- Covers the drive that swings a robot's leg sideways, so that hands and clothes don't touch it.
- Datum: the hip's centre. Z runs forward along the drive, X outward from the body.
- Drive: 104 mm in diameter, z = −31 to 31. The leg's moving frame starts behind it.
- The drive is bolted to a plate, 104 mm in diameter, that ends at z = 37, with M3 threads, 6 mm deep, at (0, ±20).
- That plate's foot stands on the inner side, x = −60 to −54, and is up to 72 mm wide. It joins the plate, and cover and foot turn together.
- The pelvis cover's end lies at x = −64; the hip turns beside it from −35 to 150 degrees.
- Loads: light knocks only. Dry rooms.
- One part for both hips, 24,000 a year.

The cover has to slip over a drum from the front, so it is a deep cup in PC-ABS, moulded with a 2.2 mm wall and drawn along the drive's axis.

At its open rim the radius is 57.5 mm. Inside, that leaves 3.3 mm round the drive, and about 1 mm round the plate's edge at z = 37, where the cup has begun to close. Outside, the slot takes away the wall that would come nearest to the pelvis cover; the nearest wall left, in front of the slot, clears it by 8.8 mm. The radius shrinks slightly toward the front, which gives the draft, and then closes in a round nose at z = 63.

The frame's foot would hit the wall, so a slot, open at the rim, runs forward to z = 38. It is 78 mm wide at the rim and narrows to 74.4 mm at its front end, where the foot is widest, so it clears the foot by 1.2 mm on each side there. It needs no slide because it draws with the cup.

Two bosses reach back from the nose to the plate at z = 37. M3 × 30 countersunk screws go through them and hold in the plate by 5.5 mm. A shallow ring groove, 62 mm in diameter, marks the outer side. It lies across the draw and needs a slide. Slot and bosses are symmetrical, so the cover fits both hips.

CAD program (CadQuery, mm):

```python
"""Hip cover."""

import math
import cadquery as cq

WALL = 2.2
COVER_BOSS = 9.4
HIP_BALL = [(57.5, -30), (57.2, 0), (56.6, 30), (53.5, 42), (44, 53), (25, 61), (0, 63)]  # radius, forward along the roll axis
RING_Z, RING_R, RING_WIDTH, RING_DEPTH = 5, 31, 1.6, 0.6  # the shallow groove that marks the outer side
HIP_LUGS = (-20, 20)
HIP_ROOT = 36  # half the width of the hip frame's foot
HEAD, SEAT = 61.5, 37  # heights of the screws' heads and seats


def tan(angle):
    return math.tan(math.radians(angle))


def turned(profile):
    """A solid of revolution about Z from (radius, z) corners."""
    return cq.Workplane("XZ").polyline(profile).close().revolve(360, (0, 0, 0), (0, 1, 0))


def hip_ball(depth=0):
    points = [(max(r - depth, 0) if z < 50 else r * (1 - depth / 80), z - depth * min(max(z - 30, 0) / 25, 1) - bool(depth) * (z < 0)) for r, z in HIP_BALL]
    start, shoulder = points[0], points[2]
    side = cq.Vector(shoulder[0] - start[0], shoulder[1] - start[1]).normalized()
    return (
        cq.Workplane("XZ")
        .moveTo(*start)
        .lineTo(*shoulder)
        .spline(points[3:], tangents=[side, cq.Vector(-1, 0)], includeCurrent=True)
        .lineTo(0, start[1])
        .close()
        .revolve(360, (0, 0, 0), (0, 1, 0))
    )


# The hip frame's foot passes through it.
slot = (
    cq.Workplane("XY", origin=(0, 0, -31))
    .center(-64.5, 0)
    .rect(69, 2 * (HIP_ROOT + 3))
    .extrude(69, taper=1.5)
)

ring = (
    cq.Workplane("YZ", origin=(36, 0, RING_Z))
    .circle(RING_R + RING_WIDTH / 2)
    .circle(RING_R - RING_WIDTH / 2)
    .extrude(84)
)

boss = turned([(0, SEAT), (COVER_BOSS / 2 - (HEAD + 8 - SEAT) * tan(1), SEAT), (COVER_BOSS / 2, HEAD + 8), (0, HEAD + 8)])

# Clearance hole and countersink of an ISO 10642 M3.
screw_well = turned([
    (0, SEAT - 1), (1.7 + (HEAD - SEAT) * tan(0.6), SEAT - 1), (1.7, HEAD - 1.66),
    (3.4, HEAD + 0.04), (3.4, HEAD + 12), (0, HEAD + 12),
])

cover = hip_ball().cut(hip_ball(WALL)).cut(slot).cut(ring.cut(hip_ball(RING_DEPTH)))
for y in HIP_LUGS:
    cover = cover.union(boss.translate((0, y, 0)).intersect(hip_ball(WALL / 2)))
for y in HIP_LUGS:
    cover = cover.cut(screw_well.translate((0, y, 0)))

result = cover
```
